Inside a wet-process machine a plastic shelf keeps drips off the controller below. The shelf must pass between the frame's posts, so it is too narrow to reach the side panel. This part fills the gap on the left, round the front post.

- Datum: middle of the machine, front face of the posts, underside of the shelf.
- The shelf is 6 mm polypropylene. Its edge lies 158 mm to the left; the joint must be tight.
- The post fills 165 to 190 mm left and 0 to 25 mm back. It is already welded in when the part is fitted from the front.
- The side panel's inner face is at 190 mm. It has a groove 6.2 mm high and 3 mm deep, from 12.5 to 127.5 mm ahead.
- Behind the post a rail supports the part. A 21 mm bolt washer lies on that rail, centred 160 mm back.
- The front door's inner face is 143 mm ahead.
- Load: the shelf's own 1 kg.
- 200 a year.

The post is in the way of any one-piece shelf, so the strip has a notch that opens outward. It goes in from the front beside the post and is then pushed sideways round it. The notch clears the post by 2 mm on three sides and leaves a neck only 5 mm wide. That is enough for handling, because the neck is then welded along the shelf.

I rout it from 6 mm polypropylene, the shelf's own sheet, so that both lie level and weld with hot air. A 1.5 mm chamfer on the upper inner edge makes half of the vee for the welding rod.

The strip is 32 mm wide and runs from 141 mm ahead, 2 mm short of the door, to 135 mm back, where it stops 14.5 mm before the bolt's washer. On the outer edge a 3 mm tongue enters the side panel's groove and supports the part ahead of the post. The tongue's ends slope, so that it finds the groove.

The model, in build123d:

```python
"""Left shelf strip; x = 0 is the shelf's edge, 158 mm left of the middle of the machine."""

from build123d import *

HALF_W = 190
TUBE = 25
THIN = 6
SHELF_SEAM = 158
SEAM_VEE = 1.5
STRIP_BACK = 135
DECK_FRONT = -143
HOUSED = 3
TONGUE_Y = (-125, -15)
Z = Vector(0, 0, 1)


def outline(points, plane=Plane.XY):
    """A sketch through the points; a third number rounds that corner."""
    with BuildSketch(plane, mode=Mode.PRIVATE) as sketch:
        with BuildLine():
            Polyline(*[p[:2] for p in points], close=True)
        make_face()
        for p in points:
            if len(p) == 3:
                fillet(sketch.vertices().sort_by_distance((p[0], p[1], 0))[0], p[2])
    return sketch.sketch


def rounded(width, height, radius, at=(0, 0), plane=Plane.XY):
    with BuildSketch(plane, mode=Mode.PRIVATE) as sketch:
        with Locations(at):
            RectangleRounded(width, height, radius)
    return sketch.sketch


def tongue(x):
    """The corners of a tongue on the edge at x, for a side panel's housing."""
    front, back = TONGUE_Y
    return [(x, front + 2, 5), (x + HOUSED, front + 6), (x + HOUSED, back - 6), (x, back - 2, 5)]


def make_right_shelf_strip():
    width = HALF_W - SHELF_SEAM
    with BuildPart() as strip:
        extrude(outline([(0, STRIP_BACK), (0, DECK_FRONT + 2), (width, DECK_FRONT + 2), *tongue(width), (width, STRIP_BACK)]), THIN, dir=Z)
        chamfer(strip.edges().filter_by(Axis.Y).group_by(Axis.Z)[-1].sort_by(Axis.X)[0], SEAM_VEE)
        extrude(rounded(2 * TUBE + 4, TUBE + 4, 5, (width, TUBE / 2)), THIN, mode=Mode.SUBTRACT)
    return strip.part


piece = make_right_shelf_strip()

with BuildPart() as part:
    add(piece)
    mirror(about=Plane.YZ, mode=Mode.REPLACE)

result = part.part
```
